An artificial right leg needs a calf-shaped cover, at most 130 mm deep and wide at any height, that hides its metal tube from the side; it bears no body weight. On the tube's axis, with heights from the floor, it reaches from about 180 to 500 mm and slides on from below past a 60 mm circle. The socket's base is centred 17.5 mm behind the axis at 347 mm, leaning forward 5 degrees, on a plate 78 × 69 mm. Inside the cover the socket widens to about 108 mm across at its brim, which is centred 4 mm behind the axis at 499 mm. An M4 insert faces outward, 18 degrees to the front, in the socket, 36 mm from its axis and 5 mm above its base. Fingers must reach a 12 mm button at the socket's front outer side, 21 mm above the base, and a key two outward-facing screws 19.5 mm ahead of the tube's axis, at 208.5 and 315.5 mm, the lower one through 14 degrees of turn. It gets wet. Yearly number: 150.

The cover only has to keep its shape, so it is thin: a 1.5 mm skin and a 1 mm inner sleeve, printed together in PA12 powder. At 321 mm tall it stands upright in the printer.

Each side has a long slit. Behind the slits the sleeve closes off the tube, and powder leaves by the slits and the open ends. Behind the socket the sleeve has a window, which makes room for socket and plate.

A 3 mm bulkhead stops under the socket's base. Its opening follows the plate's corners with 0.3 mm of play, which keys the cover against turning, and passes a 60.5 mm circle. One M4 screw then holds it.

On the outer side are an 18 mm finger hole for the button and two 13 × 7 mm key slots, long enough for the lower screw's turn. The rim is rounded at R1. Two fine raised lines cross the lower rear. At any height it is 116 mm deep at most.

The model, in CadQuery:

```python
"""Calf shell. A thin cover with a slit on each side; behind the slits an inner sleeve closes in pylon and socket."""

import cadquery as cq
from math import copysign, cos, radians, sin, sqrt, tan

POST_TOP = 152
PIVOT_Z = POST_TOP
TUBE_STOP = 34
LEAD_IN = 0.5
COLLAR_L = 30
LUG_W = 16
PINCH_X, PINCH_IN = 19.5, 7.5
TOE_OUT, SLIT_TURN = 7, 180  # the foot's toe-out, and the turn that brings the screws of both tube clamps to the outer side
SOCKET_X, SOCKET_Z, FLEXION = 17.5, 347, 5
HOLES, HOLES_TURN = 36, 45  # the plate's four holes form a square that stands on a corner
PLATE_T, PLATE_R, PLATE_NOSE = 9, 9, (16, 10)  # thickness on the limb's axis, corner radius, centre of a front corner
HOLES_R = HOLES / sqrt(2)
PLATE_X = -SOCKET_X - PLATE_T * tan(radians(FLEXION))  # where the limb's axis leaves its underside; the clamp's +x is forward
PLATE_CORNERS = [PLATE_NOSE, (PLATE_X, HOLES_R), (PLATE_X - HOLES_R, 0), (PLATE_X, -HOLES_R), (PLATE_NOSE[0], -PLATE_NOSE[1])]
STUMP_FULLNESS = (2, 2.2)
SOCKET_FLOOR = 14
LATCH_Z = 7
SHELL_WALL, SLEEVE_WALL = 1.5, 1
SHIN_FULLNESS, SHELL_REACH = 2.2, 80
CALF = [  # z, front, rear, half width, x of the widest line, fullness of the rear (2 is an ellipse)
    (179, -32, 56, 37, 9, 2.3),
    (200, -32, 56, 37, 10, 2.3),
    (220, -32, 57, 37, 11, 2.25),
    (260, -32, 64, 39.5, 16, 2.2),
    (300, -32.5, 73, 43, 22, 2.2),
    (340, -34, 79.5, 46, 25, 2.2),
    (380, -35.5, 80.5, 48, 23, 2.2),
    (420, -39.5, 76, 50.5, 17, 2.2),
    (460, -46, 68, 53, 10, 2.2),
    (480, -49.3, 64, 54.5, 6.5, 2.2),
    (500, -52.5, 60, 56, 3, 2.2),
]
SLIT_SKEW = 10
SLEEVE = [  # z, x of the widest line, depth behind it, half width
    (229, 0, 33, 44),
    (249, 0, 33.5, 46),
    (269, 0, 34, 47.5),
    (289, 0, 34.5, 49),
    (309, 2.5, 36, 49),
    (329, 8, 40, 47.5),
    (349, 12, 43, 48),
    (369, 12, 43, 48),
    (389, 11.5, 45.5, 48.5),
    (409, 10.5, 49, 50),
    (429, 9.5, 50.5, 51.5),
    (449, 7.5, 52.5, 53.5),
    (469, 6, 54, 55),
    (489, 4, 56.5, 57),
]
SLEEVE_WINDOW, WINDOW_R = [(10, 333), (20, 353), (25, 392), (41, 452), (41, 476)], 5  # behind the socket the sleeve is open, which leaves room for its buttress and its plate; half outline: y, z
SLIT_FRONT = [(20, 236), (22.5, 280), (24, 340), (26, 392), (26, 430), (24, 462), (20.5, 485)]  # x, z
SLIT_REAR = [(31.5, 264), (42.5, 298), (49, 342), (49.5, 392), (45, 425), (34, 456)]
BEAD_LINE = [(44, 174), (36.5, 185), (36, 198), (44, 221), (55.5, 240), (68, 251)]  # the fine bead that arches over the heel: x, z
BEAD_FORK = [(38, 206.5), (32, 196), (27, 189), (22.5, 183), (16, 176)]  # and its fainter branch, which runs forward to the hem
BEAD_W, BEAD_H, FORK_W, FORK_H, RIM_R = 1.2, 1, 0.8, 0.5, 1
SCREW_ROOM_D, BULKHEAD_T, PRINT_PLAY = 60.5, 3, 0.3  # the shell passes a set screw that stands out at full tilt
FINGER_HOLE, KEY_SLOT = 18, (13, 7)  # on the outer side, for the lock's button and for the pinch screws at 0 to 14 degrees of toe-out
FIX_HOLE = 4.5
FIX_WELL = 8.5
FIX_TURN = 108
FIX_R = 36
FIX_Z = 5
FIX_GRIP = 3
FIX_BOSS = 13
PLATE_Z = SOCKET_Z - PLATE_T
ORIGIN, X, Y, Z = (0, 0, 0), (1, 0, 0), (0, 1, 0), (0, 0, 1)
SHANK = cq.Location(ORIGIN, Z, TOE_OUT)  # the foot is turned out against the socket
LIMB = cq.Location((SOCKET_X, 0, SOCKET_Z), Y, -FLEXION)  # this and the next are places in the shank
PLATE = cq.Location((0, 0, PLATE_Z), Z, SLIT_TURN)
RECEIVER = cq.Location((0, 0, PIVOT_Z), Z, SLIT_TURN)
PINCH_PLACES = [  # in the shank
    clamp * cq.Location((PINCH_X, -LUG_W / 2, z), X, 90)
    for clamp, z in ((SHANK.inverse * RECEIVER, TUBE_STOP + COLLAR_L - PINCH_IN), (PLATE, PINCH_IN - COLLAR_L))
]
LOCK_SEAT = cq.Location((0, 0, SOCKET_FLOOR), Z, HOLES_TURN)  # this and the next two are places in the socket
FIX = cq.Location(ORIGIN, Z, FIX_TURN) * cq.Location((FIX_R, 0, FIX_Z), Y, 90)  # on its pad; z points outward
BUTTON = LOCK_SEAT * cq.Location((0, 0, LATCH_Z), X, -90)  # on its axis; z points outward


def curve(points, pace):
    """A spline that reaches each point at the given pace, so that sections match in a loft; one value more closes it."""
    return cq.Edge.makeSpline([cq.Vector(*p) for p in points], periodic=len(pace) > len(points), parameters=[float(t) for t in pace])


def outline(front, rear, half, widest, fullness):
    """A section of the leg; fullness is that of its front and of its rear."""
    points = []
    for turn in range(0, 360, 15):
        c, s = cos(radians(turn)), sin(radians(turn))
        depth, power = (widest - front, 2 / fullness[0]) if c > 0 else (rear - widest, 2 / fullness[1])
        points.append((widest - depth * copysign(abs(c) ** power, c), half * copysign(abs(s) ** power, s)))
    return points


def calf_body(inset=0.0):
    """The calf as one smooth solid; with its skin moved in by inset, it runs past both ends."""
    past = {CALF[0][0]: -bool(inset), CALF[-1][0]: bool(inset)}
    sections = []
    for z, front, rear, half, widest, full in CALF:
        skin = curve(outline(front + inset, rear - inset, half - inset, widest, (SHIN_FULLNESS, full)), range(25))
        sections.append(cq.Wire.assembleEdges([skin]).moved(cq.Location((0, 0, z + past.get(z, 0)))))
    return cq.Workplane(obj=cq.Solid.makeLoft(sections))


def shin_side(inset=0.0):
    """All that lies before the sleeve, the curved wall that parts the pylon from the calf; with an inset, it runs past both its ends."""
    past = {SLEEVE[0][0]: -bool(inset), SLEEVE[-1][0]: bool(inset)}
    sections = []
    for z, x, depth, half in SLEEVE:
        rear = outline(-depth, depth - inset, half - inset, 0, STUMP_FULLNESS)[6:19]
        arc = curve(rear, range(len(rear)))
        corners = [arc.endPoint(), cq.Vector(-SHELL_REACH, -SHELL_REACH), cq.Vector(-SHELL_REACH, SHELL_REACH), arc.startPoint()]
        sides = [cq.Edge.makeLine(a, b) for a, b in zip(corners, corners[1:])]
        sections.append(cq.Wire.assembleEdges([arc, *sides]).moved(cq.Location((x, 0, z + past.get(z, 0)), Z, SLIT_SKEW)))
    return cq.Workplane(obj=cq.Solid.makeLoft(sections))


def bead(line, width, height):
    """A slice of the calf along this line, which stands out of its skin on both sides."""
    spine = cq.Edge.makeSpline([cq.Vector(*p) for p in line])
    left, right = [], []
    for i in range(49):
        middle = spine.positionAt(i / 48)
        aside = spine.tangentAt(i / 48).cross(cq.Vector(0, 0, 1)) * (width / 2)
        left.append((middle - aside).toTuple()[:2])
        right.append((middle + aside).toTuple()[:2])
    above_hem = (
        cq.Workplane("XY", origin=(0, 0, CALF[0][0]))
        .rect(2 * SHELL_REACH, 2 * SHELL_REACH)
        .extrude(2 * SHELL_REACH)
    )
    return (
        cq.Workplane("XZ", origin=(0, -SHELL_REACH, 0))
        .spline(left)
        .lineTo(*right[-1])
        .spline(right[-2::-1], includeCurrent=True)
        .close()
        .extrude(-2 * SHELL_REACH)
        .intersect(calf_body(-height))
        .intersect(above_hem)
    )


room = calf_body(SHELL_WALL)
slit = (
    cq.Workplane("XZ", origin=(0, -SHELL_REACH, 0))
    .spline(SLIT_FRONT)
    .spline([*SLIT_REAR[::-1], SLIT_FRONT[0]], includeCurrent=True)
    .wire()
    .extrude(-2 * SHELL_REACH)
    .rotate(ORIGIN, Z, SLIT_SKEW)
)
calf_room = room.union(slit).cut(shin_side())

opening = (
    cq.Sketch()
    .polygon([*SLEEVE_WINDOW, *[(-y, z) for y, z in SLEEVE_WINDOW[::-1]], SLEEVE_WINDOW[0]])
    .vertices()
    .fillet(WINDOW_R)
)
window = cq.Workplane("YZ").placeSketch(opening).extrude(SHELL_REACH).intersect(room)

# The bulkhead stops under the socket and is keyed by the four-hole plate's corners
plate = (
    cq.Workplane(cq.Plane(PLATE))
    .polyline(PLATE_CORNERS)
    .close()
    .offset2D(PLATE_R + PRINT_PLAY)
    .extrude(2 * PLATE_T)
)
screw_room = cq.Workplane("XY", origin=(0, 0, PLATE_Z)).circle(SCREW_ROOM_D / 2).extrude(2 * PLATE_T)
bulkhead = (
    cq.Workplane(cq.Plane(LIMB))
    .circle(SHELL_REACH)
    .extrude(-BULKHEAD_T)
    .cut(plate.union(screw_room))
)
top = bulkhead.faces(cq.selectors.DirectionSelector(cq.Plane(LIMB).zDir)).val()
bulkhead = bulkhead.newObject(top.innerWires()[0].Edges()).chamfer(LEAD_IN)
bulkhead = bulkhead.union(cq.Workplane(cq.Plane(LIMB * FIX)).circle(FIX_BOSS / 2).extrude(FIX_BOSS))

shin_room = room.intersect(shin_side(SLEEVE_WALL)).cut(bulkhead)

shell = (
    calf_body()
    .union(bead(BEAD_LINE, BEAD_W, BEAD_H))
    .union(bead(BEAD_FORK, FORK_W, FORK_H))
    .cut(calf_room)
    .cut(shin_room)
    .cut(window)
)
# Openings on the outer side
for place, d in ((BUTTON, FINGER_HOLE), (FIX, FIX_HOLE), (FIX * cq.Location((0, 0, FIX_GRIP)), FIX_WELL)):
    shell = shell.cut(cq.Workplane(cq.Plane(LIMB * place)).circle(d / 2).extrude(SHELL_REACH))
for pinch in PINCH_PLACES:
    shell = shell.cut(cq.Workplane(cq.Plane(pinch)).slot2D(*KEY_SLOT).extrude(SHELL_REACH))
rim = shell.faces(">Z").val().outerWire()
shell = shell.newObject(rim.Edges()).fillet(RIM_R)

result = shell
```
